Each of a spraying drone's six folding arms needs a lever that holds it open in flight: the arm tries to fold with 13 N m, which is a pull of about 230 N here, and shocks may double it. Measured from the joint's face and the arm's axis, the lever turns on a 4 mm pin 32 mm along the arm and 27.5 mm off the axis, between ears 12.4 mm apart, and must catch a fixed nib whose back is 7 mm behind the face and whose crest is 30.5 mm off the axis. A spring of 8 mm diameter pushes the tail outward 62 mm along and fits in 13 mm above a seat 22 mm off the axis, an M4 thumb screw 50 mm along must block the lever by resting on a seat at that same height, and it has to snap shut by itself; 60,000 a year, outdoors. Under the lever, the arm's half of the joint has a flange that reaches 23 mm off the axis just beyond the face, and further along a barrel of 42 mm diameter.

The pull must never open the latch, so the hook bears on the nib almost in line with the pivot. The hook's face leans back a little, so its tip touches first, level with the pin. The nib's back has about 0.7 degrees of draft, which gives a pull a lever of some 0.5 mm toward opening. Friction at the tip outweighs that several times over, and the spring and the thumb screw hold the lever too.

The lever is die-cast in A380, 12 mm wide, and lies flat in a plain mould. Its bar is 7 mm deep. A shock of 460 N, about 6.5 mm off the bar's middle, gives roughly 36 MPa. The pivot is reamed to 4.1 mm afterwards.

The hook bites 3 mm. Turning the lever by 6 degrees lifts it 39 x sin 6° = 4 mm, so it comes free. Its sloping nose climbs the nib when the arm is opened out again. A small heel rests on the arm's half of the joint while the arm is folded, so the spring can't swing the hook too far in.

A peg centres the spring. At the thumb screw the tail is 7 mm thick, enough for a full M4 thread, and it runs on to a thumb pad.

CAD program (CadQuery, mm):

```python
"""Latch. Drawn in the joint's axes. The hook bears in line with its pivot, so the load can't turn it open."""

import math
import cadquery as cq

Z = cq.Vector(0, 0, 1)
BOTH = (1, -1)
LATCH_PIVOT = (32, -27.5)
LATCH_WIDTH = 12
NIB_X = -7
NIB_BITE = 3
SPRING_X = 62
SPRING_SEAT = -22
SPRING_FITTED = 13
LOCK_X = 50
HEEL_Y = -23.4
DRAFT = 1.5


def tan(degrees):
    return math.tan(math.radians(degrees))


def slab(points, width, angle):
    """A profile drawn out to both sides of its plane, with draft away from it."""
    # points run anticlockwise, so the inside is on the left of each edge
    inset = width / 2 * tan(angle)
    middle = [cq.Vector(px, py, 0) for px, py in points]
    rim = []
    for before, p, after in zip(middle[-1:] + middle[:-1], middle, middle[1:] + middle[:1]):
        n1 = Z.cross((p - before).normalized())
        n2 = Z.cross((after - p).normalized())
        rim.append(p + (n1 + n2) * (inset / (1 + n1.dot(n2))))

    outlines = []
    for s in BOTH:
        end = [p + Z * (s * width / 2) for p in rim]
        outlines.append(end)
        for i in range(len(middle)):
            outlines.append([middle[i - 1], middle[i], end[i], end[i - 1]])
    faces = [cq.Face.makeFromWires(cq.Wire.makePolygon(o, close=True)) for o in outlines]
    return cq.Workplane(obj=cq.Solid.makeSolid(cq.Shell.makeShell(faces)))


pivot_x, y = LATCH_PIVOT
seat, bar = SPRING_SEAT - SPRING_FITTED, y - NIB_BITE
profile = [
    (NIB_X - 12, bar - 2), (NIB_X - 6, bar - 7), (20, bar - 7), (pivot_x, bar - 4.5), (LOCK_X - 6, seat - 4.5), (84, seat - 4.5), (84, y + 1.1), (80, y + 1.1), (78, seat),
    (LOCK_X + 6.5, seat), (LOCK_X + 4.5, seat + 2.5), (LOCK_X - 5, seat + 2.5), (pivot_x + 2, y + 2), (pivot_x - 12, bar),
    (10, bar), (7, HEEL_Y), (2.5, HEEL_Y), (2, bar), (NIB_X - 0.3, bar), (NIB_X - 0.05, y), (NIB_X - 3, y),
]

# the round eye about the pivot, with the same draft as the slab
half = LATCH_WIDTH / 2
eye_end = 5.8 - half * tan(DRAFT)
eye = (
    cq.Workplane("YZ", origin=(pivot_x, y, 0))
    .polyline([(0, -half), (-eye_end, -half), (-5.8, 0), (-eye_end, half), (0, half)])
    .close()
    .revolve(360, (0, 0, 0), (0, 1, 0))
)

spring_boss = cq.Workplane("XZ", origin=(SPRING_X, seat - 1, 0)).circle(5.6 / 2).extrude(-3.5)
pivot_hole = cq.Workplane("XY", origin=(pivot_x, y, 0)).circle(4.1 / 2).extrude(10, both=True)
lock_hole = cq.Workplane("XZ", origin=(LOCK_X, seat, 0)).circle(4 / 2).extrude(6, both=True)

result = (
    slab(profile, LATCH_WIDTH, DRAFT)
    .union(eye)
    .union(spring_boss)
    .cut(pivot_hole)
    .cut(lock_hole)
)
```
